- Softens the end stops of a robot's lift, on a 20 mm shaft that moves up and down and turns.
- Two places on the shaft, each between a steel shim (28 mm across) and a stop. At the ends of the working stroke the gaps are 38.3 mm at the lower place and 19.8 mm at the upper.
- No contact within the stroke, but contact within 2 mm after it.
- The stops are rings: 29 mm outside at the lower place, 28 mm at the upper.
- Bellows surround both places, 49 mm across inside. They are packed solid 10 mm past the stroke.
- The bellows' end rings, 29.5 mm inside, surround the shims and reach 2.8 mm past them toward the stops. They don't turn with the shaft.
- Load: up to 460 N, in slow overruns.
- It must stay put on the shaft without fastenings.
- For 3,000 robots a year.

Both gaps can be filled from one length. At 18.5 mm, two pieces take up 37 of the 38.3 mm and one takes 18.5 of the 19.8, so contact comes 1.3 mm after the stroke at either end.

The sleeve is 28 mm outside, the same as the shims, so its whole end is backed by steel. It has 314 mm² of section, on the shaft as off it, and 460 N presses it with 1.5 MPa. How far it gives depends on the hardness bought, and must be tested. Contact comes at 1.3 mm, so 8.7 mm are left before the bellows are packed solid. Their end rings may set a closer limit. Stretched on the shaft, the sleeve is 28.3 mm outside, and if it swells freely it fills the rings' 29.5 mm once it is 15 % shorter: after 2.8 mm for one piece, or 5.5 mm for two. Friction on the shim holds the swelling back there, so the test must also show that the sleeve stays clear of the ring.

A bore of 19.6 mm is stretched by 2 % when the sleeve is pushed on, and that grip holds it in place.

The material is TPU, a tough urethane rubber sold as tube. The pieces are simply sawn to length, so the part needs no mould.

The model, in build123d:

```python
"""Shaft buffer. A urethane sleeve, stretched over the shaft."""

from build123d import *

SHAFT_BUFFER_D = 28
SHAFT_BUFFER_BORE = 19.6
SHAFT_BUFFER_H = 18.5


def rounds(places, d, z0, z1, mode=Mode.ADD):
    with Locations(*[(x, y, (z0 + z1) / 2) for x, y in places]):
        Cylinder(d / 2, abs(z1 - z0), mode=mode)


def holes(places, d, z0, z1):
    rounds(places, d, z0, z1, Mode.SUBTRACT)


O = [(0, 0)]

with BuildPart() as buffer:
    rounds(O, SHAFT_BUFFER_D, 0, SHAFT_BUFFER_H)
    holes(O, SHAFT_BUFFER_BORE, 0, SHAFT_BUFFER_H)

result = buffer.part
```
